Needed: 1,000,000 a year of a hollow anchor that passes the pull of a fibre cable's aramid yarn into a moulded plastic body. Distances run back from the anchor's front face.
- The plastic is moulded round the first 4.1 mm, inside a block 5.4 mm square.
- A spring, 1.7 mm inside and 2.5 mm outside, presses on the front face with 5.5 N.
- A flexible tube of 1.3 mm outside diameter slides in the middle, up to 3 mm deep, with a 0.9 mm fibre inside it.
- Yarn is laid over the rear end. A sleeve is crimped on it from 5.2 to 9.8 mm and closes to a 2.72 mm bore; the yarn packs about 0.06 mm thick.
- Yarn pull 44 N, so 49.5 N with the spring.
- Indoor use, -20 to 70 °C.

A crimp needs a hard core that doesn't creep, and a million a year calls for quick cutting. Free-machining brass C360, turned and drilled from bar in one chucking, gives both.

The 1.7 mm bore clears the sliding tube by 0.2 mm a side and leaves the spring its full seat. The tail is 2.6 mm, which leaves 0.06 mm for the yarn under the crimp. Its wall of 0.45 mm backs the sleeve, and it runs 0.3 mm past the crimp, with a chamfered end.

In the plastic, a 3.0 mm head steps down to the tail and has a groove 0.8 mm wide and 2.4 mm in diameter. Shoulder and groove together bear on 4.3 mm², so 49.5 N gives 11.5 MPa. Knurls on head and tail are drawn plain.

The model, in CadQuery:

```python
"""Crimp post."""

import cadquery as cq

POST_L, POST_D, POST_BORE, POST_HEAD_L, POST_TAIL_D, POST_EDGE = 10.1, 3, 1.7, 3.2, 2.6, 0.15
GROOVE_Z, GROOVE_W, GROOVE_D = 1.2, 0.8, 2.4


def tube(outer, inner, length):
    return cq.Workplane("XY").circle(outer / 2).circle(inner / 2).extrude(length)


bored = True

# The knurls that key the head in the moulding and bite the yarn on the tail are drawn plain
post = (
    cq.Workplane("XY")
    .circle(POST_D / 2)
    .extrude(POST_HEAD_L)
    .faces(">Z")
    .workplane()
    .circle(POST_TAIL_D / 2)
    .extrude(POST_L - POST_HEAD_L)
    .faces(">Z")
    .edges()
    .chamfer(POST_EDGE)
    .cut(tube(POST_D, GROOVE_D, GROOVE_W).translate((0, 0, GROOVE_Z)))
)
if bored:
    post = post.faces(">Z").workplane().hole(POST_BORE)

result = post
```
